This part closes the top of a hand-operated diaphragm valve on a vacuum trap, seals the diaphragm's rim and carries the spindle. Heights are from the top of that rim.

- Rim: flat from 16 to 17.7 mm diameter, in an 18 mm pocket whose mouth is at 3.85 mm.
- A nut pulls the bonnet down at 25 N·m on an M22 × 1 thread. The nut is 21 mm wide inside, with an 18.2 mm hole in its back.
- A loose button, 13.9 mm across and 4 mm high, must slide straight between the diaphragm and the spindle. Its underside is at 0.35 mm when open.
- Bronze spindle, M12 × 1.5, threaded from 9.85 mm up. Its 13.5 mm collar must be stopped with its top at 6.85 mm. Thrust reaches 2100 N when the knob is forced.
- The knob's 33 mm hollow covers the top; its floor is at 22.85 mm.
- 150 °C bakes, outside air.
- 200 a year.

The nut pulls with about 25 / (0.2 × 0.022) = 5.7 kN, well over the spindle's 2.1 kN, so the rim stays clamped even when the knob is forced. All of that pull must reach the rim. The nose is therefore 5.35 mm long, which keeps the flange above it 1.5 mm clear of the pocket's mouth. Chamfers narrow the nose's end to a ring from 16 to 17.3 mm: 5700 / 34 = 168 MPa on the seal.

The flange is 20.6 mm across and 2 mm thick, and passes inside the nut. The 18 mm neck passes through its back.

One 14 mm bore does two jobs. It guides the button with 0.05 mm a side, and its end at 6.85 mm stops the spindle's collar. Above it are 10 mm of thread, 7 mm of them engaged. The neck ends 5.6 mm below the knob's floor when the valve is shut.

The part is turned from 304, which won't gall on bronze. Nose, guide and thread are cut in one chucking, so the spindle pushes square.

The part in build123d (millimetres):

```python
"""Bonnet. Its nose seals the diaphragm's rim on the body, under 25 N m on the bonnet nut.
z = 0 is the axis of the valve's ports, 15.15 mm below the top of the rim."""

from build123d import *

EDGE = 0.5
PLAY = 0.1
POCKET_D = 18
SEAT_Z = 15
CAVITY_D = 16
DIAPHRAGM_T = 0.15
LIFT = 0.35
GUIDE_D = 14
BUTTON_H = 4
NOSE_EDGE = 0.3
LEAD_D = 12
PIVOT_H = 0.5
STOP_H = 2
BONNET_FLANGE_D, BONNET_FLANGE, BONNET_NECK_D, BONNET_TOP = 20.6, (20.5, 22.5), 18, 32
UP, DOWN = (Align.CENTER, Align.CENTER, Align.MIN), (Align.CENTER, Align.CENTER, Align.MAX)
OVER = Rot(X=180)
BONNET_Z = SEAT_Z + DIAPHRAGM_T
BUTTON_Z = BONNET_Z + LIFT
SPINDLE_Z = BUTTON_Z + BUTTON_H
STOP_Z = SPINDLE_Z + PIVOT_H + STOP_H


def rims(builder, diameter):
    """The circular edges of one diameter, lowest first."""
    return builder.edges().filter_by(GeomType.CIRCLE).filter_by(lambda e: abs(2 * e.radius - diameter) < 0.01).sort_by(Axis.Z)


with BuildPart() as bonnet:
    with Locations((0, 0, BONNET_FLANGE[0])):
        Cylinder(BONNET_NECK_D / 2, BONNET_TOP - BONNET_FLANGE[0], align=UP)
        Cylinder(BONNET_FLANGE_D / 2, BONNET_FLANGE[1] - BONNET_FLANGE[0], align=UP)
        Cylinder((POCKET_D - PLAY) / 2, BONNET_FLANGE[0] - BONNET_Z, align=DOWN)
    with Locations(Pos(0, 0, BONNET_Z) * OVER):
        CounterBoreHole(LEAD_D / 2, GUIDE_D / 2, STOP_Z - BONNET_Z)
    chamfer(rims(bonnet, BONNET_NECK_D)[-1], EDGE)
    chamfer(rims(bonnet, POCKET_D - PLAY)[0], NOSE_EDGE)
    chamfer(rims(bonnet, GUIDE_D)[0], (CAVITY_D - GUIDE_D) / 2)

result = bonnet.part
```
